Between each motor of a small quadcopter and its metal frame goes a part that keeps rotor vibration, at up to 55,500 rpm, from the motion sensor. Measured from the motor axis, the motor's foot has a 7.6 mm hub and four lobes, 3.6 mm wide, that reach out to 6.3 mm. Its screw holes are on a 9 mm circle, one in each lobe. Two shoulder screws, 2.5 mm across and in opposite holes, hold the foot exactly 2 mm above the frame. A 3 mm clip turns with the shaft in that gap. The frame's pad is 16 mm round. A crash presses the foot down with 20 N. We need 12,000 a year.

The gap is set at 2 mm, so preload has to come from the part's own thickness. I mould it at 2.3 mm, and the screws squeeze it by about 0.3 mm, or 13 %, however hard they are tightened.

Silicone is soft and springs back well. The part is pressed in an open pocket under a flat lid, with five pins for the holes.

The outline follows the foot with a small margin: a 9 mm hub and four lobes, 4.2 mm wide, reaching 6.7 mm. The foot's whole outline therefore rests on rubber. The 4.6 mm centre hole leaves 0.8 mm round the turning clip. All four lobes have 2.6 mm holes, so the damper fits in any of its four positions. With the heads of the steel screws straight on the frame, the preload holds metal on metal, and small vibration passes through the screws, round the rubber. I therefore ask the screws' designer for a 5 mm head, a shoulder 4.5 mm long instead of 3.5 mm, and under each head a washer of the damper's silicone, 5 mm across with a 2.6 mm hole, 1.3 mm thick and squeezed to about 1 mm. The foot presses on 41 mm² of damper, 2.3 mm thick, which is about as stiff as the two washers' 25 mm², 1.3 mm thick, so each side gives about 0.3 mm and the gap stays at about 2 mm. Of the frame's designer I ask a 3 mm hole for each of these screws, which leaves 0.25 mm round the shoulder. To centre the shoulders there, two M2 screws are put loosely through the frame's open 2.2 mm holes into the foot's free threads while the shoulder screws are tightened, and are then taken out. Shifted and turned as far as these screws allow, the foot carries the shoulders 0.14 mm off centre, so at least 0.1 mm stays clear. The damper's own shape suits all this as it is. How much vibration it stops must be measured on a running motor.

The model, in CadQuery:

```python
"""Motor damper."""

import math

import cadquery as cq

MOTOR_PCD = 9                                   # standard foot of 11xx motors
PAD_HOLE_D = 4.6
DAMPER_T, DAMPER_LOBE_W, DAMPER_R, DAMPER_HUB_D = 2, 4.2, 6.7, 9
DAMPER_SQUEEZE = 0.3                            # it is moulded that much thicker
SHOULDER_CLEAR = 2.6

thickness = DAMPER_T + DAMPER_SQUEEZE

# two crossed lobes, drawn along X and Y and turned by 45 degrees at the end
lobe = (
    cq.Workplane("XY")
    .box(2 * DAMPER_R, DAMPER_LOBE_W, thickness, centered=(True, True, False))
    .edges("|Z")
    .fillet(1.5)
)
hub = cq.Workplane("XY").circle(DAMPER_HUB_D / 2).extrude(thickness)

damper = (
    lobe.union(lobe.rotate((0, 0, 0), (0, 0, 1), 90))
    .union(hub)
    # the sharp corners where the lobes leave the hub
    .edges("|Z")
    .filter(lambda e: math.hypot(e.Center().x, e.Center().y) < DAMPER_HUB_D / 2 + 0.01)
    .fillet(0.8)
    .faces(">Z")
    .workplane(origin=(0, 0, 0))
    .hole(PAD_HOLE_D)
    .faces(">Z")
    .workplane(origin=(0, 0, 0))
    .polarArray(MOTOR_PCD / 2, 0, 360, 4)
    .hole(SHOULDER_CLEAR)
)

result = damper.rotate((0, 0, 0), (0, 0, 1), 45)
```
